Closes the underside of a hammer mill and leads the sawdust to a low outlet.

- Datum: shaft axis, x toward the motor, z up.
- Side walls: inner faces 268 apart.
- Screen: a half round of outer radius 320 about the shaft. Its two ledges reach radius 350.5. Fines drop through all of it and need room behind it.
- Outlet: at x -452, 250 high inside. Its roof's underside is at z -288 there.
- Hood: its skin, radius 349 to 355, comes down on this part's upper edge at x 355, z 0.
- Outside, near that edge: four lugs for the hood's bolts, and a deck plate at z -91 to -85. The bolts' clamping force stays within the lugs.
- Skid: top at z -555, from x -405 on.
- Service: damp sawdust driven by the rotor's air, under a roof.
- Quantity: 300 a year.

Sawdust should meet no step on its way out, so the floor is one sheet: 4 mm S235, 268 wide and about 1,045 long before rolling. It is cut by laser and rolled over part of its length.

From the hood's joint it follows the screen through 70° at an inside radius of 351. That clears the ledges by 0.5 and leaves a space of 31 behind the screen for the fines.

The outlet's sill has to lie at z -538, which is 250 below the roof. The line from there that just touches the 351 round falls at 20°, and this sets the slope. Because it touches without a corner, the flat part runs smoothly into the roll. At x -405 the underside still passes about 30 above the skid.

The outside radius is 355, the same as the hood's, so the whole 4 mm edge carries the hood's skin. The low end runs 3 past the outlet's plane.

CAD program (build123d, mm):

```python
"""Casing floor, drawn about the shaft's axis: y is up (the brief's z), and z runs along the shaft from the middle of the casing."""

from math import cos, radians, sin, tan
from build123d import *

PLATE_T = 6
SHELL_T = 4
CASE_R, CASE_Y = 355, 140
INSIDE_Y = CASE_Y - PLATE_T
FLOOR_ANGLE = 20
OUTLET_X = -452
FLOOR_LIP = 3
OUTLET_LOW = OUTLET_X * tan(radians(FLOOR_ANGLE)) - CASE_R / cos(radians(FLOOR_ANGLE))


def polar(r, angle, centre=(0, 0)):
    return (centre[0] + r * cos(radians(angle)), centre[1] + r * sin(radians(angle)))


with BuildPart() as floor:
    with BuildSketch():
        with BuildLine():
            Line(polar(-FLOOR_LIP, FLOOR_ANGLE, (OUTLET_X, OUTLET_LOW)), polar(CASE_R, FLOOR_ANGLE - 90))
            CenterArc((0, 0), CASE_R, FLOOR_ANGLE - 90, 90 - FLOOR_ANGLE)
            offset(amount=SHELL_T, side=Side.LEFT)
        make_face()
    extrude(amount=INSIDE_Y, both=True)

result = floor.part
```
